In a two-pole induction motor for a router spindle, the cage carries the rotor's current: bars through the core, joined by a ring at each end.
- Rotor core: 100 mm long, 35.4 mm outside, with 16 closed slots skewed by 20° over its length. Each slot is pear-shaped: a 1.6 mm radius centred 13.6 mm from the axis and a 1.95 mm radius centred at 15.1 mm.
- The rotor is pushed through a stator bore of 36 mm.
- The shaft is 23 mm across just ahead of the core; a 30 mm collar begins 10 mm ahead of it.
- Speed 18,000 rpm, torque 1.17 N·m.
- The rings must not run hotter than the bars.
- 3,000 a year.

Closed, skewed slots cannot take loose bars, so the cage is die-cast straight into the core, which serves as part of the mould. A380 fills the slots and rings readily. It conducts much less well than pure aluminium, and the price is more slip and rotor heat, to be measured under load.

The rings are 35 mm outside, which passes the stator bore with 0.5 mm a side, and 23.6 mm inside, which clears the shaft and covers the full depth of the bars. They are 8 mm long and end 2 mm before the collar.

With 16 bars, a ring carries 1 / (2 sin 11.25°) = 2.6 times the current of one bar. Its section is about 43 mm² against 15.5 mm² for a bar, 2.8 times as much, so the ring runs at a slightly lower current density. Both faces of each ring taper towards its end, to release from the die.

The model, in CadQuery:

```python
"""Rotor cage."""

from math import sqrt
import cadquery as cq

CORE_L = 100
SLOTS = 18
BARS, SKEW, BAR_TOP, BAR_FOOT = 16, 360 / SLOTS, (15.1, 1.95), (13.6, 1.6)  # closed slots, skewed by one stator slot: centre and radius of each end
RING_ID, RING_OD, RING_L, RING_DRAFT = 23.6, 35, 8, (0.45, 0.25)


def pear(small, large):
    """Two circles on X, each a centre and a radius, with the tangents between them."""
    lean = (large[1] - small[1]) / (large[0] - small[0])
    (x0, y0), (x1, y1) = [(x - r * lean, r * sqrt(1 - lean**2)) for x, r in (small, large)]
    return (
        cq.Workplane("XY")
        .moveTo(x0, y0)
        .lineTo(x1, y1)
        .threePointArc((large[0] + large[1], 0), (x1, -y1))
        .lineTo(x0, -y0)
        .threePointArc((small[0] - small[1], 0), (x0, y0))
        .close()
    )


def rotor_bar():
    """A pear-shaped bar, twisted along the core."""
    return pear(BAR_FOOT, BAR_TOP).twistExtrude(CORE_L, SKEW)


bar = rotor_bar()
cage = (
    cq.Workplane("XZ")
    .polyline([
        (RING_OD / 2, 0),
        (RING_OD / 2 - RING_DRAFT[1], -RING_L),
        (RING_ID / 2 + RING_DRAFT[0], -RING_L),
        (RING_ID / 2, 0),
    ])
    .close()
    .revolve(360, (0, 0, 0), (0, 1, 0))
)
cage = cage.union(cage.mirror("XY", (0, 0, CORE_L / 2)))
for i in range(BARS):
    cage = cage.union(bar.rotate((0, 0, 0), (0, 0, 1), i * 360 / BARS))

result = cage
```
